- Use: louvre blade in a generator house's door. It lets cooling air in and keeps driving rain out.
- Three of these stand above each other at 329 mm pitch, in each of two doors.
- Side plates: steel, 617 mm apart; they carry the blade.
- Depth: from the back of the door's skin, 2 mm behind its outer face, to 196 mm.
- Air: at least 0.09 m2 free between one blade and the next.
- Rain: no level line of sight from outside to inside, and water that lands on the blade must run out again.
- Volume: 900 a year.

A plain sloping blade at 329 mm pitch would leave a wide view straight in. A Z-shaped one closes it with only two folds. The blade is laser cut from 2 mm DC01 and folded, 617 mm long, and welded between the side plates.

The middle web rises 76 mm over its 188 mm depth, about 22 degrees, so water runs back outside. At the front a face hangs down 150 mm. At the back an upstand of 110 mm reaches 186 mm above the front fold.

The next blade's face ends 329 - 150 = 179 mm above that fold, so upstand and face overlap by 7 mm in height. Level rain hits one or the other.

Under the face the air has 165 mm, measured square to the web: 0.165 x 0.617 = 0.102 m2. The blade is 190 mm deep in all, inside the side plates. The two folds also stiffen it against flutter.

CAD program (build123d, mm):

```python
"""Slat."""

from math import radians, tan
from build123d import *

X = Vector(1, 0, 0)
Y = Vector(0, 1, 0)
Z = Vector(0, 0, 1)
ADD, CUT = Mode.ADD, Mode.SUBTRACT
T = 2  # thickness of the sheet
RIVET_HOLE = 5.2
DOOR_W = 875
WIDE_DOOR_W = 1029
LOUVRE_MARGINS = (185, 73)
LOUVRE_DEPTH = 192
SLAT_FACE = 150
SLAT_RISE = 76
SLAT_BACK = 110
SCREEN_CELL = (75, 25)
TRIM_RIVETS = {DOOR_W: (-206, 206), WIDE_DOOR_W: (-305, 0, 305)}


def route(points, radii, closed=False):
    """A wire through points, with its corners rounded."""
    spots, corners, edges = [Vector(p) for p in points], [], []
    for k, (p, r) in enumerate(zip(spots, radii)):
        if r and (closed or 0 < k < len(spots) - 1):
            u, v = (spots[k - 1] - p).normalized(), (spots[(k + 1) % len(spots)] - p).normalized()
            setback = r / tan(radians(u.get_angle(v)) / 2)
            corners.append((p + u * setback, -u, p + v * setback))
        else:
            corners.append((p, None, p))
    for k, (start, heading, end) in enumerate(corners):
        following = corners[(k + 1) % len(corners)][0]
        if heading is not None:
            edges.append(Edge.make_tangent_arc(start, heading, end))
        if (closed or k < len(corners) - 1) and (following - end).length > 1e-6:
            edges.append(Edge.make_line(end, following))
    return Wire(edges)


def outline(corners):
    """A sketch with these corners; a third number rounds the corner."""
    if not isinstance(corners, list):
        return corners
    return Face(route([c[:2] for c in corners], [sum(c[2:]) for c in corners], closed=True))


def oblong(u0, u1, v0, v1, r=0):
    return [(u, v, r) if r else (u, v) for u, v in ((u0, v0), (u1, v0), (u1, v1), (u0, v1))]


def centred(wide, high, r=0, u=0, v=0):
    return oblong(u - wide / 2, u + wide / 2, v - high / 2, v + high / 2, r)


def disc(d, u=0, v=0):
    return Pos(u, v) * Face(Wire.make_circle(d / 2))


def spaced(pitch, count, middle=0):
    return [middle + pitch * (k - (count - 1) / 2) for k in range(count)]


def bend_radius(t):
    return t if t < 6 else 1.5 * t if t < 12 else 2 * t


def folded(points, t=T):
    """The section of a folded sheet. The metal lies to the left of the points; a third number is an inside radius."""
    spots, face, back = [Vector(p[:2]) for p in points], [], []
    lefts = [Z.cross(b - a).normalized() for a, b in zip(spots, spots[1:])]
    for point, p, m, n in zip(points, spots, lefts[:1] + lefts, lefts + lefts[-1:]):
        q, turn, r = p + (m + n) * t / (1 + m.dot(n)), round(m.cross(n).Z, 6), sum(point[2:]) or bend_radius(t)
        face.append((p.X, p.Y, turn and r + t * (turn > 0)))
        back.append((q.X, q.Y, turn and r + t * (turn < 0)))
    return face + back[::-1]


def pad(axis, start, end, *sketches, mode=ADD):
    """Extrudes sketches along an axis. They are drawn in (y, z), (x, z) or (x, y)."""
    plane = Plane(axis * start, x_dir=Y if axis == X else X, z_dir=-Y if axis == Y else axis)
    extrude([plane * outline(sketch) for sketch in sketches], end - start, dir=axis, mode=mode)


def louvre_width(wide):
    return wide - sum(LOUVRE_MARGINS)


def slat_section(face):
    return [(LOUVRE_DEPTH - T, SLAT_RISE + SLAT_BACK), (LOUVRE_DEPTH - T, SLAT_RISE), (T, 0), (T, -face)]


wide = DOOR_W
section = slat_section(SLAT_FACE)
rivet_z = None
screen = False

with BuildPart() as blade:
    pad(X, -louvre_width(wide) / 2, louvre_width(wide) / 2, folded(section))
    if rivet_z:
        pad(Y, 0, 2 * T, *[disc(RIVET_HOLE, x, rivet_z) for x in TRIM_RIVETS[wide]], mode=CUT)
    if screen:
        pad(Z, -T, T, *[centred(SCREEN_CELL[0] - 3, SCREEN_CELL[1] - 3, 0, x, y) for x in spaced(SCREEN_CELL[0], louvre_width(wide) // SCREEN_CELL[0])
                        for y in spaced(SCREEN_CELL[1], 6, LOUVRE_DEPTH / 2 + 6)], mode=CUT)

result = blade.part
```
